A radiation-proof door leaf, 768 x 2080 mm, is a sandwich: an inner steel sheet, a steel rim 20 mm wide and 20 mm thick round the edge, and lead filling the space inside the rim. This piece is the outer face, welded to the rim. Measured from the hinge edge and from mid-height, two hinge lugs 25 mm thick are welded on at 710 above and below, each reaching 110 mm in from the edge. Two M8 screws of a bow handle pass through at 640 across, 125 above and below; on the inner sheet a lead cap covers each screw's head. The heavier of the two leaves weighs about 540 kg, with its centre 424 mm in from the hinge edge, and hangs on an axis 35 mm outside that edge and 20 mm in front of this face. It is opened by hand in a foundry hall. 24 leaves are built a year.

The face does two jobs: it closes in the lead, and it carries the leaf, since both hinge lugs are welded to it. S235 sheet, laser cut, is enough for both and welds to rim and lugs.

The heavier leaf's 5.3 kN acts 459 mm from the hinge axis (424 + 35). Over the 1420 mm between the lugs, that pulls the upper lug along the face, toward the hinge, with about 1.7 kN. The lugs also bear the weight itself, and one of them may have to take all 5.3 kN. That acts 20 mm in front of the face, so it tips the lug with 106 N m. Each lug has 110 mm of weld on either side, so the load enters along a line and runs into the rim close by. I take 5 mm, thick enough for a sound fillet under a 25 mm lug. The sheet above the lug and the sheet below it each take half of the tipping: 53 000 / (110 x 5² / 6) = 116 N/mm², about half the yield of S235.

The sheet is the leaf's full 768 x 2080 mm and covers the rim to its outer edge, so one weld round the outside closes the sandwich. The only openings are two 9 mm holes for the handle's screws. Every hole here is also a hole in the shield, so there are no others.

The part in CadQuery (millimetres):

```python
"""Door skin."""

import cadquery as cq

SKIN = 5
DOOR_WIDE = 768
DOOR_HIGH = 2080
HANDLE_U = 640
HANDLE_SPAN = 250
CLEAR = {3: 3.4, 4: 4.5, 5: 5.5, 6: 6.6, 8: 9, 10: 11, 12: 13.5, 16: 17.5, 20: 22}


def row(pitch, count):
    return [(k - (count - 1) / 2) * pitch for k in range(count)]


HANDLE_PORTS = [(HANDLE_U, v) for v in row(HANDLE_SPAN, 2)]

result = (
    cq.Workplane("XY")
    .box(DOOR_WIDE, DOOR_HIGH, SKIN, centered=(False, True, False))
    .faces(">Z")
    .workplane(origin=(0, 0, SKIN))
    .pushPoints(HANDLE_PORTS)
    .hole(CLEAR[8])
)
```
